One column carries the cantilevered beam of a bench robot above its base.

Datum: middle of the column's front edge at the deck; x right, y to the rear.
- Deck to beam underside: 330 mm. The beam is 93 mm deep, and the fronts are flush.
- The deck has 9 mm holes, and the beam's floor M8 threads, at (±27, 42) and (±27, 78).
- Both have reamed 4 mm holes at (±39, 87) for location.
- Cables pass through a 48 × 16 mm slot in both, centred on (10, 61); the way between must be free.
- Moment at the foot up to 90 N m sideways; the joint must not open.
- The tool's 29 N m may tilt the top by at most 0.1 mrad.
- Customers hang valves and lamps on the sides and back with M5 nuts.
- Room: x ±55.
- Yearly need: 800.

Stiffness sizes this part, not strength. A 90 × 93 mm box with 6 mm walls has (93 × 90³ − 81 × 78³)/12 = 2.4e6 mm⁴. Under 29 N m its top tilts 29,000 × 330/(69,000 × 2.4e6) = 0.06 mrad.

Hollow, it leaves room for the cables and for four M8 tie rods from deck to beam, so it needs no flanges. With the rods 13.5 mm behind its middle, at 5 kN each, the front corners keep 20,000/2,050 − 20,000 × 13.5 × 46.5/2.6e6 = 4.9 MPa; they open at 4.9 × 2.4e6/45 = 260 N m.

An extrusion in 6063-T6 also brings the T-slots: two in each side and two in the back, with 6 mm mouths for M5 nuts. The wall is thicker behind them, which makes up for the metal they remove. Each length is sawn and faced at both ends. Two 4 mm dowel holes, 7 mm deep and 0.02 mm tight for pressed pins, sit in the solid rear corners of each end.

The part in FreeCAD (millimetres):

```python
"""Column."""

import FreeCAD as App
import Part
from FreeCAD import Vector

LEAD_IN, PRESS, REAMING = 0.4, 0.02, 0.15
DEPTH = 93
COLUMN_W = 90
COLUMN_H = 330
COLUMN_WALL = 6
COLUMN_CORNER = 5
SLOT_PITCH, SLOT_MOUTH, SLOT_W, SLOT_LIP, SLOT_DEPTH = 52, 6, 10, 2.5, 6.5  # T-slots for M5 nuts
COLUMN_PINS = [(x, 87) for x in (-39, 39)]  # a round dowel and a diamond pin at each end
UP = Vector(0, 0, 1)
DOWN = Vector(0, 0, -1)


def at(x, y, z, way=UP):
    """A place whose z axis points the given way."""
    return App.Placement(Vector(x, y, z), App.Rotation(UP, way))


def hole(d, depth):
    return Part.makeCylinder(d / 2, depth, Vector(0, 0, -depth))


def lead_in(d, size=LEAD_IN):
    return Part.makeCone(d / 2, d / 2 + size, size, Vector(0, 0, -size))


def dowelled(d, depth, blind=True, tight=0):
    """A reamed hole for a dowel: H7, or undersize where the dowel is pressed in."""
    tools = [hole(d - tight, depth), lead_in(d - tight, 0.3)]
    if blind:
        tools.append(hole(d - REAMING, depth + 1))
    return tools


def across(width):
    return -width / 2, width / 2


def block(width, y_min, y_max):
    """A full-height block, centred on x."""
    return Part.makeBox(width, y_max - y_min, COLUMN_H, Vector(-width / 2, y_min, 0))


def rounded(shape, radius):
    """The shape with all its upright edges filleted."""
    return shape.makeFillet(radius, [e for e in shape.Edges if abs(e.Length - COLUMN_H) < 1e-4])


def make_column():
    """A hollow extrusion with two T-slots in each side and in the back."""
    slots = [App.Placement(Vector(side * COLUMN_W / 2, DEPTH / 2 + s, 0), App.Rotation(UP, 90 * side))
             for side in (-1, 1) for s in across(SLOT_PITCH)]
    slots += [App.Placement(Vector(s, DEPTH, 0), App.Rotation(UP, 180)) for s in across(SLOT_PITCH)]

    room = block(COLUMN_W - 2 * COLUMN_WALL, COLUMN_WALL, DEPTH - COLUMN_WALL)
    surround = block(DEPTH - SLOT_PITCH - 2 * COLUMN_WALL + 1, 0, SLOT_DEPTH + 3)
    for slot in slots:
        room = room.cut(surround.transformed(slot.toMatrix()))
    room = rounded(room.removeSplitter(), 1.5)

    column = rounded(block(COLUMN_W, 0, DEPTH), COLUMN_CORNER).cut(room)
    mouth = block(SLOT_MOUTH, 1 - SLOT_DEPTH, SLOT_DEPTH - 1)
    pocket = rounded(block(SLOT_W, SLOT_LIP, SLOT_DEPTH), 0.8)
    for slot in slots:
        column = column.cut(mouth.transformed(slot.toMatrix()))
        column = column.cut(pocket.transformed(slot.toMatrix()))
    return column


part = make_column()
for x, y in COLUMN_PINS:
    for z, way in ((0, DOWN), (COLUMN_H, UP)):
        for tool in dowelled(4, 7, tight=PRESS):
            part = part.cut(tool.transformed(at(x, y, z, way).toMatrix()))

result = part.removeSplitter()
Part.show(result)
```
